A short link is needed inside a robot's hand, between a bevel gear's hollow spindle and the input of the reducer that turns the tool flange. Both are in line and run in the same oil.

Distances are from the hand's tilt axis:
- The gear spindle has an internal spline from 18 to 45 mm, then a plain bore of 14.5 mm to 61 mm.
- The reducer's input has an internal spline from 92 to 110.3 mm, with a lead-in 1.5 mm long at its mouth. The spline is blind: only a 5.5 mm hole goes on through its floor.
- Both splines are 10.5 mm, module 0.5, 19 teeth.

The link must not wander along the axis, yet neither neighbour may be pushed on its bearings. It goes in from the front before the reducer is fitted. There is no room for clips or screws. Peak torque is 9.4 N m, in both directions, at up to 4,350 rpm. 400 a year.

With no room for clips, the shaft has to locate itself. It is made from 12 mm bar with smaller 10.5 mm splines at its ends, so the thick middle cannot enter either neighbour's spline.

It reaches from 26 to 110 mm. The shoulders begin at 45.5 and 91.5 mm, each 0.5 mm clear of the splined bores that end at 45 and 92 mm. Toward the gear, the rear shoulder stops the shaft after 0.5 mm. Toward the reducer, the shaft's front end meets the floor of the blind spline after 0.3 mm, before the front shoulder touches. So the shaft floats by 0.8 mm and pushes on neither bearing.

The material is 42CrMo4, sawn, turned and hobbed. The hob runs out in a relief 7 mm long and about 8 mm thick behind each set of teeth. Peak torque gives 16 × 9,400 / (π × 8³) ≈ 94 MPa there, low for this steel even when the torque reverses. The teeth are 12.5 mm long at the gear and 11.5 mm at the reducer.

Small cones at the tips lead the splines in. No seal runs on the shaft, so nothing is ground.

CAD program (CadQuery, mm):

```python
"""Flange shaft.

z = 0 is its front end, 110 mm from the tilt axis, and z points to the tool flange.
"""

import math
import cadquery as cq


def polar(r, angle):
    return r * math.cos(math.radians(angle)), r * math.sin(math.radians(angle))


D, MODULE, TEETH, RELIEF, BAR = 10.5, 0.5, 19, 7, 12
END_CONE = (0.4, 1)
LIP_CONE = (1, 3)
REAR, FRONT = -84, 0
FIRST, LAST = 19.5, 18.5  # from each end to the shoulder behind its relief


def flank_angle(module, teeth, r):
    """Half the angle that an involute tooth of 20 degrees spans at radius r."""
    involute = lambda a: math.tan(a) - a
    pitch_r, pressure = module * teeth / 2, math.radians(20)
    return math.degrees(math.pi * module / 2 / (2 * pitch_r) + involute(pressure) - involute(math.acos(min(1, pitch_r * math.cos(pressure) / r))))


def spline_gap(start, end):
    """The space between two teeth."""
    radii = (D / 2 - 2.25 * MODULE, (D / 2 - MODULE) * math.cos(math.radians(20)), D / 2 - MODULE, D / 2 + 0.05)  # root, base, pitch and tip
    left = [polar(r, flank_angle(MODULE, TEETH, r)) for r in radii]
    right = [polar(r, 360 / TEETH - flank_angle(MODULE, TEETH, r)) for r in radii]
    mouth = (2 * right[3][0] - right[2][0], 2 * right[3][1] - right[2][1])
    return (
        cq.Workplane("XY", origin=(0, 0, start))
        .moveTo(*left[1])
        .threePointArc(left[2], left[3])
        .lineTo(*mouth)
        .lineTo(*right[3])
        .threePointArc(right[2], right[1])
        .lineTo(*right[0])
        .lineTo(*left[0])
        .close()
        .extrude(end - start)
    )


relief_d = round(D - 4.5 * MODULE - 0.2, 1)

# the chamfers, the spline's tips, and the cones up to the thicker bar
shaft = (
    cq.Workplane("XZ")
    .polyline([
        (0, REAR),
        (D / 2 - END_CONE[0], REAR),
        (D / 2, REAR + END_CONE[1]),
        (D / 2, REAR + FIRST),
        (BAR / 2, REAR + FIRST + LIP_CONE[1]),
        (BAR / 2, FRONT - LAST - LIP_CONE[1]),
        (D / 2, FRONT - LAST),
        (D / 2, FRONT - END_CONE[1]),
        (D / 2 - END_CONE[0], FRONT),
        (0, FRONT),
    ])
    .close()
    .revolve(360, (0, 0, 0), (0, 1, 0))
)

# from where to where each end has its teeth, and where the relief begins in which the hob runs out
for start, end, relief in (
    (REAR, REAR + FIRST - RELIEF, REAR + FIRST - RELIEF),
    (FRONT - LAST + RELIEF, FRONT, FRONT - LAST),
):
    shaft = shaft.cut(
        cq.Workplane("XY", origin=(0, 0, relief)).circle((D + 1) / 2).circle(relief_d / 2).extrude(RELIEF)
    )
    gap = spline_gap(start, end)
    for i in range(TEETH):
        shaft = shaft.cut(gap.rotate((0, 0, 0), (0, 0, 1), i * 360 / TEETH))

result = shaft
```
